A left robot hand needs a cover over its palm, against which gripped objects of up to 2 kg rest. Datum: the wrist's centre; the palm faces −x, the thumb is at −y, the fingers point to −z.

- The hand's frame is a 4 mm plate with its palm face at x 7. It has 8.5 mm holes at (y 26, z −58) and (y −6, z −62).
- The cover on the back of the hand has 8 mm bosses in these holes, ending at x 7.3, with 2.3 mm pilot holes.
- Four finger motors, 12 mm across, lie at x −1, y ±10.5 and ±31.5, from z −71 down.
- The thumb's motor, 12 mm across, lies along y at x −3, z −42, from y −18 to 21. Its lug on the plate reaches x −11.5, from y −18 to −10 and z −33.5 to −50.5.
- The finger controller, 5 mm high, is stuck to the plate's palm face, from y 1 to 19 and z −45 to −69.
- A knuckle bar, 86 mm wide, starts at z −102.
- The thumb swings through 90 degrees and needs the space beyond y −20, from z −22 to −68.
- The wrist needs everything above z −25.
- Outside: x −25 and y ±50 at most.
- Thirty a year, no moulds.

Both covers can share the same two screws, with the frame plate between them. So this one gets two posts that stand on the plate's palm face, and tapping screws run through them into the bosses of the other cover. Their heads sit on a 3 mm floor in 6.2 mm bores, below the gripping surface. The posts are 11 mm across, wider than the 8.5 mm holes, so that they bear on the plate and carry a gripped object's push into it.

The shell is 2.5 mm of PA12 and bulges to x −18 at most, which keeps it clear of the finger motors and of the thumb motor's lug. The posts pass the finger controller with 1.5 mm on each side. Both ends are open: toward the wrist it stops at z −27, and toward the fingers half a millimetre short of the knuckle bar.

On the thumb's side, everything beyond y −19 is cut away down to z −70, so the thumb can swing across. Powder printing makes the curved shell and its posts without a mould.

CAD program (CadQuery, mm):

```python
"""Palm cover L."""

import math
import cadquery as cq

CLEAR = {2: 2.4, 2.5: 2.9, 3: 3.4, 4: 4.5, 5: 5.5, 6: 6.6, 8: 9}  # ISO 273
WALL = 2.5
POST_BORE = 6.2
POST_FLOOR = 3
PALM_BACK = 7
PALM_POSTS = ((26, -58), (-6, -62))
PALM_SKIN = ((-101.5, -14, 15, -43, 43, 5), (-75, -16, 16, -44, 44, 4), (-45, -18, 17, -43, 44, 3.2), (-27, -18, 17, -39, 41, 3))


def section(z, x0, x1, y0, y1, power):
    """The outline at height z. power: how full it is; 2 is an ellipse, 6 nearly square."""
    x, y, half, edges = (x0 + x1) / 2, (y0 + y1) / 2, (x1 - x0) / 2, []
    for deep in (y0 - y, y1 - y):
        turns = [k * math.pi / 200 for k in range(201)]
        rise = [math.sin(t) ** (2 / power) if 0 < k < 200 else 0 for k, t in enumerate(turns)]
        fine = [(x + half * math.copysign(abs(math.cos(t)) ** (2 / power), math.cos(t)), y + deep * r) for t, r in zip(turns, rise)]
        run = [0]
        for a, b in zip(fine, fine[1:]):
            run.append(run[-1] + math.dist(a, b))
        points = [fine[0]]
        for k in range(1, 12):
            s = run[-1] * k / 12
            i = max(j for j, length in enumerate(run) if length <= s)
            t = (s - run[i]) / (run[i + 1] - run[i])
            points.append(tuple(a + (b - a) * t for a, b in zip(fine[i], fine[i + 1])))
        points.append(fine[-1])
        ways = [cq.Vector(0, math.copysign(run[-1] / 12, way * deep), 0) for way in (1, -1)]
        edges.append(cq.Edge.makeSpline([cq.Vector(*p, z) for p in points], tangents=ways, parameters=list(range(13)), scale=False))
    return cq.Wire.assembleEdges(edges)


def even(rows, count=14):
    """Rows at even steps, on curves that pass through the given ones without overshooting."""
    steps = [math.hypot(b[0] - a[0], max(abs(v - u) for u, v in zip(a[1:5], b[1:5]))) for a, b in zip(rows, rows[1:])]
    rates = [[(v - u) / h for u, v in zip(a, b)] for a, b, h in zip(rows, rows[1:], steps)]
    slopes = [rates[0], *([2 * p * q / (p + q) if p * q > 0 else 0 for p, q in zip(a, b)] for a, b in zip(rates, rates[1:])), rates[-1]]
    out = []
    for i in range(count):
        s, k = i * sum(steps) / (count - 1), 0
        while k < len(steps) - 1 and s > steps[k]:
            s, k = s - steps[k], k + 1
        t, h = s / steps[k], steps[k]
        out.append([(1 + 2 * t) * (1 - t) ** 2 * a + t * (1 - t) ** 2 * h * p + t * t * (3 - 2 * t) * b + t * t * (t - 1) * h * q for a, b, p, q in zip(rows[k], rows[k + 1], slopes[k], slopes[k + 1])])
    return out


def body(rows, wall=0):
    """A smooth solid through rising rows (z, x0, x1, y0, y1, fullness), set in by wall and open at the ends."""
    inset = []
    for k, r in enumerate(rows):
        a, b = rows[max(k - 1, 0)], rows[min(k + 1, len(rows) - 1)]
        sides = [r[i] + wall * math.hypot(1, (b[i] - a[i]) / (b[0] - a[0])) * (1 if i % 2 else -1) for i in range(1, 5)]
        inset.append([r[0], *sides, r[5]])
    inset[0][0] -= 0.4 * wall
    inset[-1][0] += 0.4 * wall
    return cq.Workplane(obj=cq.Solid.makeLoft([section(*r) for r in even(inset)]))


# The hollow skin, with posts standing in its room
posts = cq.Workplane("YZ").pushPoints(PALM_POSTS).circle(11 / 2).extrude(40, both=True)
room = body(PALM_SKIN, WALL).cut(posts)
half = cq.Workplane("YZ", origin=(PALM_BACK, 0, 0)).center(0, -60).rect(120, 120).extrude(-40 - PALM_BACK)
cover = body(PALM_SKIN).intersect(half).cut(room)

# the thumb swings here
thumb = (
    cq.Workplane("XZ", origin=(0, -19, 0))
    .center(-11, -45)
    .rect(38, 50)
    .extrude(41)
    .edges("|Y")
    .fillet(4)
)
cover = cover.cut(thumb)

# Counterbored screw holes in the posts
screws = cq.Workplane("YZ").pushPoints(PALM_POSTS).circle(CLEAR[3] / 2).extrude(40, both=True)
heads = (
    cq.Workplane("YZ", origin=(PALM_BACK - POST_FLOOR, 0, 0))
    .pushPoints(PALM_POSTS)
    .circle(POST_BORE / 2)
    .extrude(-50)
)

result = cover.cut(screws).cut(heads)
```
